Vacuum tanks with their pumps ride on top of a lifting girder. Each tank stands on two cross-supports, and this is one of them.

- It lies across two level rails, 150 mm wide, centred 225 mm to each side of the middle.
- The tank's foot, 90 mm wide and 520 mm long, rests on it 50 mm above the rails. Two M12 bolts hold the foot, 215 mm to each side. They reach 21.5 mm below the foot's underside and are tightened from above, with no access from below.
- Load: half of a 200 kg tank set, about 1 kN, with the girder tilted up to 5°.
- Three cables pass the tank on one side, 276, 292 and 356 mm from the middle, and need something to be tied to.
- Needed: eight a year, for indoor use.

The bolts sit above the rails, so this support is hardly bent; it mainly needs height, a flat top and captive threads. I bend a channel from 8 mm S235, 100 mm wide and 50 mm high, open below, and weld its legs to the rails.

Two 15 mm holes take the collars of M12 weld nuts, fixed inside before the channel goes on, because nobody can hold a nut there later. The nuts end 32 mm above the rail and the bolt tips 28.5 mm above it, so nothing touches.

The 10 mm inside radius leaves a 64 mm flat for the foot to bolt down on. At 900 mm long the channel runs 150 mm past each rail, which puts metal under the cables. A plain top would give them no hold: two of the three lie over the rail, where no tie goes round the channel. So two tapped M6 holes on the middle of its top, 284 and 356 mm out on the cables' side, take screwed tie mounts; the first holds the two inner cables. Laser, press brake and an M6 tap make it without any special tool.

The part in FreeCAD (millimetres):

```python
"""Level bearer. Its top is z = 0, and the rails' top lies at z = -50."""

import FreeCAD as App
import Part
from FreeCAD import Vector
from math import cos, radians, sqrt, tan

M6 = (6, 1)
RAIL_H = 350
SLOPE = 3  # of the girder's sloping end; this bearer stands on the level part
SPLICE_Y, FLANGE_T = 3900, 20
BEARER_W, BEARER_T, BEARER_R, BEARER_TOP, BEARER_L = 100, 8, 10, 50, 900
WELD_NUT_HOLE = 15
TANKS_Y = (3150, 4950)
SADDLE_BOLT_X = 215
TIES_X = (284, 356)  # tapped M6 for the cables' tie mounts, drawn at the thread's major diameter


def rail_top(y):
    """The height of the rails' top over that of the girder's level part: 0 for this bearer."""
    return min(0, RAIL_H / 2 * (1 / cos(radians(SLOPE)) - 1) - (SPLICE_Y - FLANGE_T - y) * tan(radians(SLOPE)))


def strip(x, front, back, w, t, r):
    """The section of bent sheet at x: a web of width w with its top at z = 0, and legs down to front and back."""
    outer = r + t
    bend_y, bend_z = w / 2 - outer, -outer  # centre of the back bend

    def bend(side, radius):
        """The arc of a bend, from its leg to the web."""
        d = radius * sqrt(0.5)
        return Part.Arc(
            Vector(x, side * (bend_y + radius), bend_z),
            Vector(x, side * (bend_y + d), bend_z + d),
            Vector(x, side * bend_y, bend_z + radius),
        ).toShape()

    def line(start, end):
        return Part.LineSegment(Vector(x, *start), Vector(x, *end)).toShape()

    edges = [
        line((w / 2, back), (w / 2, bend_z)),
        bend(1, outer),
        line((bend_y, 0), (-bend_y, 0)),
        bend(-1, outer),
        line((-w / 2, bend_z), (-w / 2, front)),
        line((-w / 2, front), (-w / 2 + t, front)),
        line((-w / 2 + t, front), (-w / 2 + t, bend_z)),
        bend(-1, r),
        line((-bend_y, -t), (bend_y, -t)),
        bend(1, r),
        line((w / 2 - t, bend_z), (w / 2 - t, back)),
        line((w / 2 - t, back), (w / 2, back)),
    ]
    return Part.Face(Part.Wire(edges))


def bearer(span, y, bolts_x, ties_x=()):
    """A channel across the rails, open below. Its legs are cut to the rails' slope, so that its top is level."""
    front, back = (rail_top(y + edge) - BEARER_TOP for edge in (BEARER_T - BEARER_W / 2, BEARER_W / 2))
    section = strip(span[0], front, back, BEARER_W, BEARER_T, BEARER_R)
    channel = section.extrude(Vector(span[1] - span[0], 0, 0))
    holes = [(x, WELD_NUT_HOLE / 2) for x in bolts_x] + [(x, M6[0] / 2) for x in ties_x]
    for x, radius in holes:
        channel = channel.cut(Part.makeCylinder(radius, BEARER_T + 2, Vector(x, 0, -BEARER_T - 1)))
    return channel


y = TANKS_Y[1]

result = bearer((-BEARER_L / 2, BEARER_L / 2), y, (-SADDLE_BOLT_X, SADDLE_BOLT_X), ties_x=TIES_X)
Part.show(result)
```
